Between a drone's flight controller and its soft mounts sits this small carrier. The mounts are four soft bosses, 5.9 mm across at the top, at (±10, ±10) from the carrier's centre, each with an M2 threaded insert. The controller is turned 45 degrees to them, so its holes fall on the x and y axes: at 14.1 and 18.0 mm from the centre for M2, or at 21.6 mm for M3, depending on the board the pilot buys. A deck lies 3 mm below, with nuts standing 1 mm above it, and 5 mm posts rise at (±10, ±25). Nothing but the bosses may touch the carrier, or motor vibration will reach the board. It must not conduct. Landings bring about 170 m/s². We need 2,000 a year.

The carrier must insulate and weigh little, so it is routed from 2 mm phenolic laminate. It is a four-pointed star with an open middle: a lobe along each axis carries that side's three board holes, and a 6 mm round pad sits on each boss. The lobes taper to about 3 mm at their tips, 24.2 mm from the centre, well clear of the posts.

Holes are 2.2 mm for M2 and 3.2 mm for M3. All three sizes share one lobe, which leaves a web of only 0.8 mm between the two outer holes; board screws there should be tightened gently. A 1.2 mm slit opens each M3 hole to the tip.

The four boss holes are counterbored 4 mm wide and 0.6 mm deep to lower the screw heads under the board. With 3 mm below there is no room for a key, so the board's screws are locked in with nuts, as studs, before the carrier goes on. Their heads may be at most 2 mm high, which leaves 1 mm over the deck; a common M3 cap head is 3 mm high and would touch it.

CAD program (build123d, mm):

```python
"""Controller plate."""

import math
from build123d import *

PLATE_T = 2
EDGE = 0.25  # chamfer on the top edges
M2_HOLE = 2.2
M3_HOLE = 3.2


def pair(x, y):
    return [(x, y), (-x, y)]


def four(x, y):
    return pair(x, -y) + pair(x, y)


BOSS = (10, 10)
STACK_HOLES = [(20, M2_HOLE), (25.5, M2_HOLE), (30.5, M3_HOLE)]  # standard FPV board squares and their holes
SINK_D, SINK = 4, 0.6  # the boss screws' heads lie this deep in the top face
BOSS_D = 6
LOBE = [(11.6, -8.2, 0), (18, -4.1, 25), (24.2, -1.6, 0.5), (24.2, 1.6, 0.5), (18, 4.1, 25), (11.6, 8.2, 0)]
LOBE_ROOT, LOBE_SLIT = 11, 1.2


def at(points, z, turn=(0, 0, 0)):
    return [Location((x, y, z), turn) for x, y in points]


def outline(corners, plane=Plane.XY):
    """A face with straight sides and rounded corners."""
    with BuildSketch(plane) as face:
        with BuildLine():
            FilletPolyline([c[:2] for c in corners], radius=[c[2] for c in corners], close=True)
        make_face()
    return face.sketch


def rim(part, end):
    """The edges of a plate's top (-1) or bottom (0) face, without those of closed round screw holes; the slit M3 holes are kept."""
    face = part.faces().sort_by(Axis.Z)[end]
    return [e for e in face.edges() if not (e.is_closed and e.radius < M3_HOLE / 2 + 0.1)]


tip, tip_hole = STACK_HOLES[-1][0] / math.sqrt(2), STACK_HOLES[-1][1]
lobe = outline([(LOBE_ROOT, -BOSS[1], 0), *LOBE, (LOBE_ROOT, BOSS[1], 0)])
with BuildPart() as plate:
    with BuildSketch() as star:
        with PolarLocations(0, 4):
            add(lobe)
        with Locations(*four(*BOSS)):
            Circle(BOSS_D / 2)
        necks = [v for v in star.vertices() if abs(math.dist((abs(v.X), abs(v.Y)), BOSS) - BOSS_D / 2) < 0.01]
        fillet([v for v in necks if min(abs(v.X), abs(v.Y)) < BOSS[0] - 1], 0.8)
        with PolarLocations(tip, 4):
            Circle(tip_hole / 2, mode=Mode.SUBTRACT)
            Rectangle(tip_hole, LOBE_SLIT, align=(Align.MIN, Align.CENTER), mode=Mode.SUBTRACT)
    extrude(amount=PLATE_T)
    chamfer(rim(plate, -1), EDGE)
    for square, d in STACK_HOLES[:-1]:
        with PolarLocations(square / math.sqrt(2), 4):
            Hole(d / 2)
    with Locations(*at(four(*BOSS), PLATE_T)):
        CounterBoreHole(M2_HOLE / 2, SINK_D / 2, SINK)

result = plate.part
```
